A small pump rides on a plate laid across two tubes behind a drone's body. This part closes the joint from below.

Datum: midway between the tubes, at the height of their axes.
- Tubes: 8 × 1 mm aluminium, level and parallel, 60 mm apart between axes. They may not be drilled.
- The pump plate lies on top of them, its underside 4 mm up.
- Two M3 bolts come down through the plate, 22.5 mm to each side, on a line square to the tubes. They end 14 mm below the datum, and their nuts are 4 mm high.
- Pump and plate weigh 0.3 kg and see 3 g in a hard landing. The joint must not creep along the tubes.
- Wet, alkaline surroundings. Ten a year.

The joint has to hold by friction, so the strap must press on the tubes and on nothing else. Its top face lies at the tubes' axes, 4 mm short of the plate. With the bolts tight the gap stays open, and their force goes into the tubes.

Two half-round grooves of 8 mm fit the tubes over a length of 22 mm. With 300 N in each bolt, the grip far exceeds the pump's 9 N in a landing.

The bolts pull 7.5 mm inside the tubes, so the strap bends: 300 × 7.5 / 197 mm³ = 11 MPa at the bolt holes. PA12 stands that at 8 mm height, which also leaves 6 mm of bolt for the 4 mm nut.

For ten pieces, printing from nylon powder needs no tool, and the spray can't corrode it.

CAD program (CadQuery, mm):

```python
"""Pump strap. Pulls the outriggers up against the pump plate"""

import cadquery as cq

SIDES = (1, -1)
CLEAR = {2.5: 2.7, 3: 3.2, 4: 4.3}  # close clearance holes
PRINT_FIT = 0.3
OUTRIGGER_X = 30
OUTRIGGER_D = 8
PUMP_BOLT = 22.5
STRAP_L, STRAP_UNDER = 22, 8

outriggers = (
    cq.Workplane("XZ")
    .pushPoints([(side * OUTRIGGER_X, 0) for side in SIDES])
    .circle(OUTRIGGER_D / 2)
    .extrude(STRAP_L, both=True)
)

result = (
    cq.Workplane("XY")
    .rect(2 * (OUTRIGGER_X + 8), STRAP_L)
    .extrude(-STRAP_UNDER)
    .edges("|Z")
    .fillet(3)
    .cut(outriggers)
    .faces("<Z")
    .workplane(origin=(0, 0, 0))
    .pushPoints([(side * PUMP_BOLT, 0) for side in SIDES])
    .hole(CLEAR[3] + PRINT_FIT)
)
```
